A hand dial on a mower sets the cutting height through a steep screw. This part ties dial and screw together and holds nine positions, 36° apart. Datum: the dial's axis and the roof below; mm.
- Screw end: 10.7 diameter with one flat 3.7 from the axis, up to 6.5 above the roof; a 3.9 mm fixing screw goes down into it.
- Dial: hollow spigot about 13 in diameter, 8.8 inside, with two keys, 3.4 and 4.4 wide, enters from above down to 10, round the fixing screw's head.
- Leaf spring: 7.2 high, its back 24 from the axis, with a nose whose sides slope at 30°.
- Two fixed stops on the roof, 2.6 high, between radius 10.5 and 17.5, allow 288° of turn.
- The lid above begins at 7.5 and has a 20 hole.
- The cutter's weight turns the screw back with 0.08 N m.
- Damp, some grit. 40,000 a year.

The wheel rubs on a steel spring at every click and can't be greased for life, so it is moulded in acetal, which slides dry.

The rim has a radius of 22 mm, so the cutter's 0.08 N m becomes 3.6 N at the notches. These are 1.2 mm deep, with flanks that match the 30° nose. Between two of them the rim is plain, and the mould's gate sits there.

A lug 2 mm thick under the web runs between the fixed stops and ends the turn. Stopping it here keeps the user's hand force out of the screw's flight.

The hub is 17.5 mm across and rises through the lid's hole to meet the dial. Its upper socket has two unequal keyways, and its lower one a single flat. Dial, wheel and screw therefore go together in one way only, and the pointer always shows the true height.

The model, in CadQuery:

```python
"""Detent wheel. Heights count from the ground; the roof under the wheel is at TOWER_Z."""

import math
import cadquery as cq

SKIN = 2.5
CUT_LOW = 20
CUT_HIGH = 60
CUT_STEP = 5
DIAL_STEP = 36
BIG = (3.9, 13, 3.1, 4.4, 8.5)
TOWER_Z = 206
DETENT_R = 22
JOURNAL_D = 11
SPIGOT_D = 13


def tan(degrees):
    return math.tan(math.radians(degrees))


def drafted(x, y, w, l, root, tip, draft):
    """A rectangular block, w by l at height root, narrowing toward height tip."""
    inset = abs(tip - root) * tan(draft)
    return (
        cq.Workplane("XY", origin=(x, y, root))
        .rect(w, l)
        .workplane(offset=tip - root)
        .rect(w - 2 * inset, l - 2 * inset)
        .loft(ruled=True)
    )


def post(x, y, root, tip, d, draft=0.75):
    """A round boss or core pin of diameter d at height root, narrowing toward height tip."""
    height = abs(tip - root)
    way = cq.Vector(0, 0, math.copysign(1, tip - root))
    cone = cq.Solid.makeCone(d / 2, d / 2 - height * tan(draft), height, cq.Vector(x, y, root), way)
    return cq.Workplane(obj=cone)


def spigot(end, play):
    """The dial's spigot with its two unequal keys, or the socket for them."""
    body = post(0, 0, 240, end, SPIGOT_D + 0.4 + play, 0.6)
    for s, width in ((1, 3.4), (-1, 4.4)):
        body = body.union(drafted(0, s * 6.5, width + play, 5 + 4 * play, 240, 216.5, 0.5))
    return body


DETENT_TOP, HUB_FLOOR = TOWER_Z + 5, TOWER_Z + 9
SCREW_SPRUE = (0, 3.5, HUB_FLOOR - SKIN)


def flatted_end(play):
    """The screw's end, or the hole for it in the detent wheel; with one flat it fits one way only."""
    top = HUB_FLOOR - SKIN
    return post(0, 0, TOWER_Z, top, JOURNAL_D - 0.3 + play, 0.6).intersect(
        drafted(-4, 0, 15.4 + play, 20, TOWER_Z, top, 0.6)
    )


marks = (CUT_HIGH - CUT_LOW) // CUT_STEP + 1
notch = (
    cq.Workplane("XY", origin=(0, 0, TOWER_Z - 1))
    .polyline([(DETENT_R - 1.2, 0), (DETENT_R + 1, -3.8), (DETENT_R + 1, 3.8)])
    .close()
    .extrude(DETENT_TOP - TOWER_Z + 2)
)

wheel = (
    cq.Workplane("XZ")
    .polyline([
        (0, TOWER_Z),
        (8.4, TOWER_Z),
        (8.5, DETENT_TOP - 2),
        (DETENT_R - 3, DETENT_TOP - 2),
        (DETENT_R - 2.9, TOWER_Z + 0.3),
        (DETENT_R, TOWER_Z + 0.3),
        (DETENT_R - 0.05, DETENT_TOP),
        (8.9, DETENT_TOP),
        (8.7, 222),
        (0, 222),
    ])
    .close()
    .revolve(360, (0, 0, 0), (0, 1, 0))
)

# lug that ends the turn
lug_length = DETENT_R - 2 - 8
wheel = wheel.union(drafted(0, -8 - lug_length / 2, 2, lug_length, DETENT_TOP - 1, TOWER_Z + 0.3, 0.6))

for k in range(marks):
    wheel = wheel.cut(notch.rotate((0, 0, 0), (0, 0, 1), 90 + k * DIAL_STEP))

screw_hole = cq.Workplane("XY", origin=(0, 0, TOWER_Z)).circle(BIG[3] / 2).extrude(220 - TOWER_Z)
wheel = wheel.cut(spigot(HUB_FLOOR, 0.3)).cut(flatted_end(0.1)).cut(screw_hole)
wheel = wheel.cut(post(*SCREW_SPRUE, SCREW_SPRUE[2] + 0.7, 3.5, 3))  # room for the stub of the screw's sprue

result = wheel
```
